We need the wheel centre for a 254 mm pneumatic tyre on a sewer crawler. Rental crews puncture tyres, so a tyre must come off without levers. Measure outward from the hub's end face.

- Hub: 60 mm across, with M6 threads on a 42 mm circle, four of them at 45 degrees. The 20 mm wheel shaft stands 2 mm proud of it, with an M8 thread in its end that holds the wheel on.
- Tyre: size 3.00-4, with an inner tube. Its beads are 99.5 mm inside when slack and 54 mm apart over their outsides. The tyre's middle is 31 mm out.
- The tube's valve is 7 mm thick, leaves the tyre at its middle and bends outward.
- A separate flat ring, 134 mm across, keeps the outer bead on. It has six 5.5 mm holes on a 93 mm circle.
- Load: 245 N on the wheel and 24 N m of torque, in dirty water.
- 480 a year.

A one-piece rim would need tyre levers, so this one has a flange on the inner side only. The tyre slides on from outside and the ring closes it. Air in the tyre pushes on the ring and can throw it off once its screws are loose. The ring's designer is therefore asked to engrave "Let all air out first" on its outer face, 0.5 mm deep and in letters 6 mm high. They fit outside the screws' 9.5 mm heads, where 67 - 46.5 - 4.75 = 15.75 mm is free. Crews take out the valve's core before they touch the screws.

It is turned from aluminium 6061-T6. The inner flange is 134 mm across and 4 mm thick. The bead seat beside it is 102 mm across and 54 mm long, so the bead stretches by 2.5 mm and grips.

An 84 mm bore from outside leaves an 8 mm web against the hub and a 9 mm barrel wall, thick enough for the ring's six M5 threads. Four M6 screws pass the torque to the hub: 24 / (4 × 0.021) = 286 N each.

A 20 mm recess, 2 mm deep, fits over the shaft's end and centres the wheel. The M8 screw passes through a 9 mm hole and clamps the web.

The valve's slot is 8 mm wide and open at the outer end, so the valve slides in along with the tyre. Its inner end is round, as the cutter leaves it. The inflated tube presses on the slot's edges, and sharp ones can cut it, so they are rounded to a 1 mm radius on the bead seat.

The part in CadQuery (millimetres):

```python
"""Rim. z runs outward along the wheel's axis from the crawler's centre plane; the hub's end face lies at z = 187."""

from math import radians, tan
import cadquery as cq

TYRE_X = 218
LEAD_IN = 0.5
PITCH = {1.6: 0.35, 2: 0.4, 2.5: 0.45, 3: 0.5, 4: 0.7, 5: 0.8, 6: 1, 8: 1.25}  # ISO 261 coarse
CLEAR = {1.6: 1.8, 2: 2.4, 2.5: 2.9, 3: 3.4, 4: 4.5, 5: 5.5, 6: 6.6, 8: 9}  # ISO 273 medium
SHAFT_D = 20
WHEEL_SHAFT = (109, 189)
SPACER = (149, 187)
WHEEL_PCD = 42
RIM_D = 134
BEAD_D = 102
BEAD_W = 54
RIM_WEB = 8
RIM_BORE = 84
RIM_PCD = 93
VALVE_SLOT = 8
VALVE_SLOT_R = 1  # on the slot's edges, where the tube presses on them


def turned(points):
    """A round piece from its half section, given as (radius, z) points."""
    return cq.Workplane("XZ").polyline(points).close().revolve(360, (0, 0, 0), (0, 1, 0))


def tapped(d, engaged, pitch=None, depth=None, point=140):
    """A blind thread for a screw that enters so far, on a core hole that is deeper again."""
    pitch = pitch or PITCH[d]
    thread, core = round(engaged + 1.5 * pitch + 0.1, 1), round(d - pitch, 2)
    depth = depth or round(thread + 1.5 * pitch + 0.15, 1)
    tip = depth + core / 2 / tan(radians(point / 2))
    return turned([(0, 0), (d / 2, 0), (d / 2, -thread), (core / 2, -thread), (core / 2, -depth), (0, -tip)])


BEAD = (TYRE_X - BEAD_W / 2, TYRE_X + BEAD_W / 2)


def make_rim():
    start, web = SPACER[1], SPACER[1] + RIM_WEB
    flange = (
        cq.Workplane("XY", origin=(0, 0, start))
        .circle(RIM_D / 2)
        .extrude(BEAD[0] - start)
        .edges("%CIRCLE")
        .chamfer(LEAD_IN)
    )
    barrel = (
        cq.Workplane("XY", origin=(0, 0, BEAD[0]))
        .circle(BEAD_D / 2)
        .extrude(BEAD_W)
        .rotate((0, 0, 0), (0, 0, 1), 180)  # its seam lies opposite the valve's slot
    )
    slot = (
        cq.Workplane("YZ", origin=(RIM_BORE / 2 - 2, 0, BEAD[1]))
        .slot2D(BEAD_W + VALVE_SLOT, VALVE_SLOT, 90)
        .extrude(BEAD_D - RIM_BORE + 4)
    )
    rim = flange.union(barrel).cut(slot)
    slot_edges = cq.selectors.BoxSelector(
        (BEAD_D / 2 - 1, -VALVE_SLOT, TYRE_X - VALVE_SLOT),
        (BEAD_D / 2 + 1, VALVE_SLOT, BEAD[1] - 1),
    )
    rim = rim.edges(slot_edges).fillet(VALVE_SLOT_R)

    lead = BEAD_D / 2 - LEAD_IN  # the barrel's outer chamfer is cut after the rounding, which runs out through it
    rim = rim.cut(turned([(lead - 1, BEAD[1] + 1), (lead + 1, BEAD[1] - 1), (lead + 1, BEAD[1] + 1)]))

    # shaft seat, screw clearance and the barrel's bore, from the hub's end outward
    bore = turned([
        (0, start),
        (SHAFT_D / 2 + LEAD_IN, start),
        (SHAFT_D / 2, start + LEAD_IN),
        (SHAFT_D / 2, WHEEL_SHAFT[1]),
        (CLEAR[8] / 2, WHEEL_SHAFT[1]),
        (CLEAR[8] / 2, web),
        (RIM_BORE / 2, web),
        (RIM_BORE / 2, BEAD[1] - LEAD_IN),
        (RIM_BORE / 2 + LEAD_IN, BEAD[1]),
        (0, BEAD[1]),
    ])
    wheel_screws = (
        cq.Workplane("XY", origin=(0, 0, start))
        .polarArray(WHEEL_PCD / 2, 45, 360, 4)
        .circle(CLEAR[6] / 2)
        .extrude(RIM_WEB)
    )
    thread = tapped(5, 8).val()
    rim_screws = (
        cq.Workplane("XY", origin=(0, 0, BEAD[1]))
        .polarArray(RIM_PCD / 2, 30, 360, 6)
        .eachpoint(lambda loc: thread.moved(loc))
    )
    return rim.cut(bore).cut(wheel_screws).cut(rim_screws)


result = make_rim()
```
